A derailleur's cage has to swing back by itself when the cable is let out. The spring for this sits round the cage's lower pin and works between the cage and a link that turns 32 degrees against it.

Datum: the pin's axis at the inner floor of the spring's cup.

- Cup: 11.6 mm bore. On the cage's side, from 3.3 mm outboard of the axis, a slot open below lets a leg out. A sleeve on the pin, at most 6.5 mm across, runs 17.2 mm forward.
- Cage: a flat wall 5.6 mm outboard of the axis, reaching well below the pin.
- Link: from 17.5 to 22.3 mm forward, standing upright at rest, its inboard side 3.5 mm from the axis. The next wall is at 22.8 mm.

Torque on the link: at least 0.4 N·m at rest, at most 1.0 N·m after the swing, when the spring is wound tighter. It must not bind on the sleeve. Splashed with salt water. We build 150,000 a year.

The torque may rise at most 2.5 times over 32 degrees, so the spring must be soft and well wound at rest. I use 2 mm patented spring wire, EN 10270-1 DH, with 7.1 turns on a 9 mm mean diameter: 206,000 × 2⁴ / (64 × 9 × 7.1) = 806 N·mm per radian. Wound 38 degrees when fitted, it gives 0.53 N·m, and 0.98 N·m at 70 degrees. The legs' give lowers both a little.

The program draws the spring free, since one coiled to its fitted shape would give no torque at rest, 0.4 N·m too little. The free shape has the hook turned back 38 degrees, toward the cage's wall: 7.03 turns on a 9.14 mm mean diameter. At 11.1 mm across, the free coil still enters the cup.

Bending stress at the end is 32 × 980 / (π × 2³), about 1,250 MPa, or 1,500 with the coil's curvature. That is three quarters of the wire's strength, so the life needs a test.

Winding shrinks the coil's bore from 7.1 mm when free to about 6.9 mm, still clear of the sleeve. A free pitch of 2.13 mm, 2.07 when fully wound, keeps the turns just apart.

One leg runs 8.5 mm down the cage's wall. The other rises 9.5 mm and turns forward for 6 mm, to lie across the link's inboard side. The wire is zinc finished.

The part in CadQuery (millimetres):

```python
"""Return spring, drawn free. x points forward, y inboard, z up.
Coiled about x, the pin's axis; the origin is 1.2 mm forward of the cup's inner floor.
The first leg lies on the cage's wall; fitting winds the hook onto the link's inboard side."""

from math import asin, atan2, cos, degrees, hypot, radians, sin
import cadquery as cq

LINK = 20
INNER_TOP = (-26.6, -8.2)
INNER_FOOT = (INNER_TOP[0], INNER_TOP[1] - LINK)
SHANK_W = 7
WIRE = 2
# The coil as fitted, and the degrees that fitting winds it
COIL_R = 4.5
COIL_PITCH = 2.1
TURNS = 7
PRELOAD = 38
LEG, HOOK_Z, HOOK_L, HOOK_R = 8.5, 9.5, 6, 2.2
INNER_FACE = -32.2


def polar(r, angle, centre=(0, 0)):
    return centre[0] + r * cos(radians(angle)), centre[1] + r * sin(radians(angle))


HOOK = (SHANK_W / 2 + WIRE / 2, HOOK_Z)
LEG_ANGLE = degrees(atan2(*HOOK) + asin(COIL_R / hypot(*HOOK)))
LEG_LEAN = degrees(atan2(INNER_FOOT[0] - INNER_FACE - WIRE / 2 - COIL_R, LEG))
HOOK_LEG = (hypot(*HOOK) ** 2 - COIL_R ** 2) ** 0.5
FITTED_TURNS = TURNS + (LEG_ANGLE - LEG_LEAN) / 360
COIL_L = COIL_PITCH * FITTED_TURNS

# Free, the same wire makes fewer and wider turns
FREE_TURNS = FITTED_TURNS - PRELOAD / 360
FREE_R = COIL_R * FITTED_TURNS / FREE_TURNS
FREE_END = 180 - LEG_ANGLE + PRELOAD
LEG_TIP = cq.Vector(0, *polar(-LEG, 90 - LEG_LEAN, polar(FREE_R, 180 - LEG_LEAN)))

axes = cq.Plane(origin=(0, 0, 0), xDir=(0, *polar(1, 180 - LEG_LEAN)), normal=(1, 0, 0))
coil = cq.Wire.makeHelix(COIL_L / FREE_TURNS, COIL_L, FREE_R, lefthand=True).moved(axes.location)
coil_start = cq.Vector(0, *polar(FREE_R, 180 - LEG_LEAN))
coil_end = cq.Vector(COIL_L, *polar(FREE_R, FREE_END))

# The hook: straight off the coil, round the corner, then along x
corner = coil_end + cq.Vector(0, *polar(HOOK_LEG, FREE_END - 90))
rise = (corner - coil_end).normalized()
bend_start = corner - rise * HOOK_R
bend_end = corner + cq.Vector(HOOK_R, 0, 0)

path = cq.Wire.assembleEdges(
    [
        cq.Edge.makeLine(LEG_TIP, coil_start),
        *coil.Edges(),
        cq.Edge.makeLine(coil_end, bend_start),
        cq.Edge.makeTangentArc(bend_start, rise, bend_end),
        cq.Edge.makeLine(bend_end, corner + cq.Vector(HOOK_L, 0, 0)),
    ]
)

spring = (
    cq.Workplane(cq.Plane(origin=LEG_TIP, xDir=(1, 0, 0), normal=coil_start - LEG_TIP))
    .circle(WIRE / 2)
    .sweep(path, isFrenet=True, transition="transformed")
)

result = spring
```
